This part closes the motor space of a robot joint and holds the shaft's rear bearing. Heights are from the housing face that it lies on; plus is toward the brake.

- Housing: bore Ø104.06 for centring, Ø144 clear above the face; four M4 screws on Ø116 at 30°, 150°, 210° and 330°.
- Bearing 37 × 7 from −4.16 to +2.84, thrust 270 N both ways. A keeper Ø54 × 2.66 clamps it with four M3 on Ø44.
- The rotor's end is at −6.5, the coils' at −3 beyond radius 37.
- A brake disc turns at +6.
- Four M4 posts on Ø130 at 45°, and two 5 mm dowels on Ø130 at 115° and 245°, carry the brake's plate.
- Cable passes at 0°, radius 61; three 3.6 mm motor leads at 270°, radius 43.5.
- 2,000 a year.

Coils and rotor below and the brake disc above leave little height, so the plate is a 5.5 mm disc with a short boss. It is turned from 6061-T6, which keeps bearing seat and centring spigot true to each other, and then milled and drilled.

The boss reaches 5.36 mm down and stops 1.1 mm short of the rotor. A 1.2 mm lip at its foot carries the bearing, which drops in from the brake's side. A bearing of full width stands 0.05 mm proud of the recess for the keeper, so the keeper presses on the bearing and not on the plate. But a bearing of normal class may be up to 0.12 mm narrower; it then lies 0.07 mm below the recess, and the keeper doesn't hold it. Before the plate is made, the recess must go 0.12 mm deeper, from +2.79 to +2.67, so that every bearing stands 0.05 to 0.17 mm proud. The recess also sinks the keeper flush, and the disc above keeps its 0.5 mm.

Two notches open to the rim, so cable and leads can be laid in sideways: 22 mm wide for the cable, 16 mm for the leads. The posts' threads go right through the plate.

CAD program (build123d, mm):

```python
"""Large rear plate."""

import math
from dataclasses import dataclass
from types import SimpleNamespace as Sizes
from build123d import *

SHOULDER_OFFSET = 197
SLIP = 0.02
LEAD = 0.4  # lead-in chamfer
SHIM = 0.2
NIP = 0.2
PITCH = {2: 0.4, 2.5: 0.45, 3: 0.5, 4: 0.7, 5: 0.8, 6: 1, 8: 1.25}
CLEAR = {2: 2.4, 2.5: 2.9, 3: 3.4, 4: 4.5, 5: 5.5, 6: 6.6, 8: 9}
SUNK_HEAD = 2.24  # ISO 10642, in diameters
BIG = Sizes(name="Large", neck=76, flange=73, thick=9, gap=8, circle=65.5, m=6, n=12, twist=10, screw=20, washer=(11, 1.6), grams=7, eye=12.2, lock=(4, 10, 3.8))
ARM_CORE = Sizes(
    name="Arm", bearing=(25, 37, 7), code="6805", race=14.4, seal=(25, 32, 4), tail=(15, 21, 4), tail_code="6702", spring=(30, 36.5, 1.5), newtons=60, spring_kind="wave spring washer",
    keeper=Sizes(bore=17, r=27, thick=2.66, screws=(22, 3, 8), lip=1.2, clip=(23.9, 1.2)),
    nose=11, bore=8, clip=(21, 1.2), key=(3, 10, 1.8), drive_pin=(3, 12), tube=7.5, tube_bore=6, tube_flange=(16, 2), tube_sink=5.5, tube_screws=(12, 3, 8),
    floor=5.5, disc=(25.5, 3.5), pilot=21, boss=13.8, clutch=(3, 1.21, 0.8), tongue=(18, 5.5), star=(26.5, 36, 1.52), tooth=7, preload=1.9, preload_screws=(17.5, 3, 8),
    pin=(34, 6, 3.5), solenoid=(19, 14, 10), nut=(12, 2), lift=15, dowel=(5, 24), magnet=(13, 20), encoder=(70, 40), encoder_holes=[(29, 14), (29, -14), (-29, -14)])
WRIST_CORE = Sizes(
    name="Wrist", bearing=(15, 24, 5), code="6802", race=8.95, seal=(15, 21, 3), tail=(10, 15, 4), tail_code="6700", spring=(19, 23.5, 1), newtons=100, keeper=None,
    spring_kind="nested wave spring, three turns of wire 0.24 thick, three waves,",
    nose=7, bore=5.5, clip=(13.4, 1), key=(2, 6, 0.8), drive_pin=(2, 8), tube=5, tube_bore=3.75, tube_flange=(10, 1.5), tube_sink=4, tube_screws=(7.6, 2, 5),
    floor=4.5, disc=(18, 2.5), pilot=14.2, boss=9.5, clutch=(2, 0.91, 0.5), tongue=(12, 4), star=(19, 26, 0.91), tooth=5, preload=1.52, preload_screws=(12, 2, 6),
    pin=(24, 5, 3), solenoid=(13, 14, 8), nut=(10, 2), lift=12, dowel=(3, 20), magnet=(9, 15), encoder=(54, 30), encoder_holes=[(22, 10), (22, -10), (-22, -10)])
SUPPORT, BOARD, BOARD_LIFT, SPACER, DOWEL_ANGLES = 3.04, 1.6, 15, 3, (115, 245)
SPIGOT = 1.5
LIP = 1.5
READ_GAP = 1.5
LARGE_END = Sizes(name="Large", coupling=BIG, roller=(80, 120, 16), grams=(402, 298), retainer=8, seal=(90, 104, 6), cord=1.5,
                  retainer_screws=(66, 5, 16, 8), flange_screws=(31, 8, 25, 8))
RIB_ANGLES = (30, 150, 210, 330)
LARGE_SHELL = Sizes(name="Large", r=77, bore=72, port=109, rim=66, top=105, edge=6, lip=3, ribs=8, rear=39, stator=52, sleeve=57,
                    posts=(65, 4, 4, 15), rear_screws=(58, 4, 12), window=(24, 34, 59), hub=24, web=4, corner=3, way=(54, 22), leads=16)
LARGE_SHELL.board = Sizes(onward="port", fuse=None, row=-38, cooled=True, notches=(57, 52), ties=(-39, 46),
                          sockets=[(-45.5, 27, 270), (-56, -14, 0), (31, 26, 270), (27, -9, 0), (-1.9, -24, 270), (-4, 45, 180), (-20, 36, 90)])
ARM_CORE.encoder_socket, WRIST_CORE.encoder_socket = (-27, 14, 90), (-20.5, 10, 90)
GEAR_32 = Sizes(size=32, kind="high torque cup", ratio=120, rated=178, average=281, peak=459, spline=(55, 14), screws=(50, 5, 25, 16), teeth=40.6, cup=23.8, boss=(26, 6.5), bore=13,
                boss_screws=(20, 8, 25, 8), washer=2.5, grams=(430, 125, 318))
MOTOR_104 = Sizes(stack=26, coil=5.5, gap=36, bore=23.5, rim=2.2, torque=3.6, amps=25, rpm=3600, grams=(505, 260, 330))
COIL_ROOM = 3
ADAPTER = 3


def joint_size(name, shell, end, core, gear, motor, out, hub_seat, cavity, ledge, clutch):
    """One size of joint module, with the heights of its stack. out: output end to port axis; ledge: bore radius and thickness; clutch: the brake's spring, its newtons and its strip."""
    j = Sizes(name=name, housing=f"{name} housing", shell=shell, end=end, coupling=end.coupling, port=end.coupling, core=core, gear=gear, motor=motor,
              out=out, hub_seat=hub_seat, cavity=cavity, ledge=ledge[0], clutch=clutch[0], strip=clutch[1])
    j.z_face = -out - end.coupling.gap - end.coupling.thick
    j.z_roller = -out + end.retainer
    j.z_cup = j.z_roller + hub_seat + SHIM
    j.z_spline = j.z_cup + gear.cup
    j.z_adapter = j.z_spline + gear.spline[1]
    j.z_seat = j.z_adapter + ADAPTER
    j.z_ledge = j.z_seat + ledge[1]
    j.z_shoulder = j.z_adapter + core.seal[2] + 2
    j.z_front = j.z_shoulder + (core.spring[2] if core.keeper else 0)
    j.z_stator = shell.rear - COIL_ROOM - motor.coil - motor.stack
    j.z_back = shell.rear + core.floor - core.bearing[2] - (core.keeper.thick if core.keeper else LIP + core.spring[2])
    j.z_pockets = max(j.z_ledge + 3, j.z_spline + gear.screws[2] + gear.screws[1] - 0.5)
    return j


for core in (ARM_CORE, WRIST_CORE):
    core.z_hub = core.floor + 0.5
    core.z_spring = core.z_hub + core.disc[1]
    core.z_drive_pin = core.z_spring + core.drive_pin[0] / 2 + 1
    core.z_star = core.z_spring + sum(core.clutch)
    core.z_land = core.z_star + core.star[2] + core.clutch[2]
    core.z_support = core.floor + core.lift
    core.z_encoder = core.z_support + SUPPORT + SPACER
    core.z_magnet = core.z_encoder + BOARD + READ_GAP
    core.z_board = core.z_support + SUPPORT + BOARD_LIFT
    core.z_bush = core.z_board + BOARD / 2
LARGE = joint_size("Large", LARGE_SHELL, LARGE_END, ARM_CORE, GEAR_32, MOTOR_104, SHOULDER_OFFSET - LARGE_SHELL.port - BIG.gap, 19, 56, (40, 10), (230, 0.62))


def polar(r, degrees):
    return (r * math.cos(math.radians(degrees)), r * math.sin(math.radians(degrees)))


def circle(r, count, start=0):
    return [polar(r, start + k * 360 / count) for k in range(count)]


def above(z):
    return Plane.XY.offset(z)


def chamfered(line, side):
    """Corners (r, z) or (r, z, chamfer) of a turned outline from its lower to its upper end face; side is 1 outside, -1 in a bore."""
    ends = [(line[0][0] - side, line[0][1]), *line, (line[-1][0] - side, line[-1][1])]
    points = []
    for before, (r, z, *edge), after in zip(ends, ends[1:], ends[2:]):
        for other in (before, after) if edge else ():
            share = edge[0] / math.dist(other[:2], (r, z))
            points.append((r + (other[0] - r) * share, z + (other[1] - z) * share))
        points += [] if edge else [(r, z)]
    return points


def half_section(outside, inside):
    with BuildSketch(Plane.XZ) as sketch:
        Polygon(*chamfered(outside, 1), *chamfered(inside, -1)[::-1], align=None)
    return sketch.sketch


def wall(r, low, high, edge=LEAD):
    return [(r, low, edge), (r, high, edge)] if edge else [(r, low), (r, high)]


@dataclass
class Holes:
    """Like holes in one face; the plane's z points out of the metal. kind: drill, tap or ream; seat: a counterbore's diameter and depth; sink: a countersink's diameter."""
    name: str
    plane: Plane
    at: list
    d: float
    depth: float
    kind: str = "drill"
    through: bool = True
    seat: tuple = None
    fine: float = None
    sink: float = None

    @property
    def pitch(self):
        return self.fine or PITCH[self.d]

    @property
    def core(self):
        """The tap drill's diameter and depth."""
        return round(self.d - self.pitch + 0.001, 2 if self.d < 3 else 1), self.depth + 2 * self.pitch


def tapped(name, plane, at, m, depth, through=False, fine=None):
    return Holes(name, plane, at, m, depth, "tap", through, fine=fine)


def drill(*patterns):
    """Cuts hole patterns into the part that is being built."""
    for h in patterns:
        steps = [(h.d, h.depth), *([h.seat] if h.seat else []), *([h.core] if h.kind == "tap" and not h.through else [])]
        with Locations(*[h.plane.location * Pos(x, y) for x, y in h.at]):
            for d, depth in steps:
                Cylinder(d / 2, depth, align=DOWN, mode=Mode.SUBTRACT)
            if h.sink:
                Cone(0, h.sink / 2, h.sink / 2, align=DOWN, mode=Mode.SUBTRACT)


DOWN = (Align.CENTER, Align.CENTER, Align.MAX)


def post_places(s):
    return circle(s.posts[0], s.posts[2], 180 / s.posts[2])


def rear_plate_outline(j):
    """A clamped bearing goes in from the brake's side and stands proud of the keeper's recess; a sprung one lies under a lip."""
    s, k = j.shell, j.core
    low, seat = j.z_back - s.rear, k.bearing[1] / 2
    disc = [(s.stator + SLIP, -SPIGOT, 0.3), (s.stator + SLIP, 0), *wall(s.bore - 1, 0, k.floor)]
    if not k.keeper:
        return [(seat + 3, low, LEAD), (seat + 3, -SPIGOT), *disc], [(seat, low, LEAD), (seat, k.floor - LIP), (k.race, k.floor - LIP), (k.race, k.floor, 0.3)]
    boss, foot, recess, rim = sum(k.keeper.screws[:2]), low - k.keeper.lip, low + k.bearing[2] - NIP / 4, k.keeper.r + 0.3
    return ([(boss, foot, LEAD), (boss, -SPIGOT), *disc],
            [*wall(k.keeper.bore, foot, low, 0), (seat, low), (seat, recess, LEAD), (rim, recess), (rim, k.floor, 0.3)])


def keeper_holes(k):
    r, m, _ = k.keeper.screws
    return Holes("keeper screws", above(k.keeper.thick), circle(r, 4, 45), CLEAR[m], k.keeper.thick, sink=SUNK_HEAD * m)


def lead_radius(j):
    return (j.shell.stator - j.motor.rim + j.motor.gap + 1.3) / 2


def rear_plate_ways(j):
    """Notches for the bus and the motor's leads: angle, radius of the bottom, width."""
    return [(0, *j.shell.way), (270, lead_radius(j) - j.shell.leads / 2 + 1, j.shell.leads)]


def notches(ways, r):
    with BuildSketch() as sketch:
        for angle, bottom, width in ways:
            with Locations(polar(bottom + r / 2, angle)):
                SlotOverall(r, width, rotation=angle)
    return sketch.sketch


def support_dowels(j, thick):
    return Holes("support dowels", above(thick), [polar(j.shell.posts[0], a) for a in DOWEL_ANGLES], j.core.dowel[0], thick, "ream")


def rear_plate_holes(j):
    s, k, floor = j.shell, j.core, j.core.floor
    holes = [Holes("housing screws", above(floor), [polar(s.rear_screws[0], a) for a in RIB_ANGLES], CLEAR[s.rear_screws[1]], floor),
             tapped("posts", above(floor), post_places(s), s.posts[1], floor, True), support_dowels(j, floor)]
    if k.keeper:
        holes.append(tapped("keeper screws", above(floor - k.keeper.thick), keeper_holes(k).at, k.keeper.screws[1], k.bearing[2] + k.keeper.lip, True))
    return holes


j = LARGE

with BuildPart() as plate:
    revolve(half_section(*rear_plate_outline(j)), Axis.Z)
    extrude(notches(rear_plate_ways(j), j.shell.r), j.core.floor, both=True, mode=Mode.SUBTRACT)
    drill(*rear_plate_holes(j))

result = plate.part
```
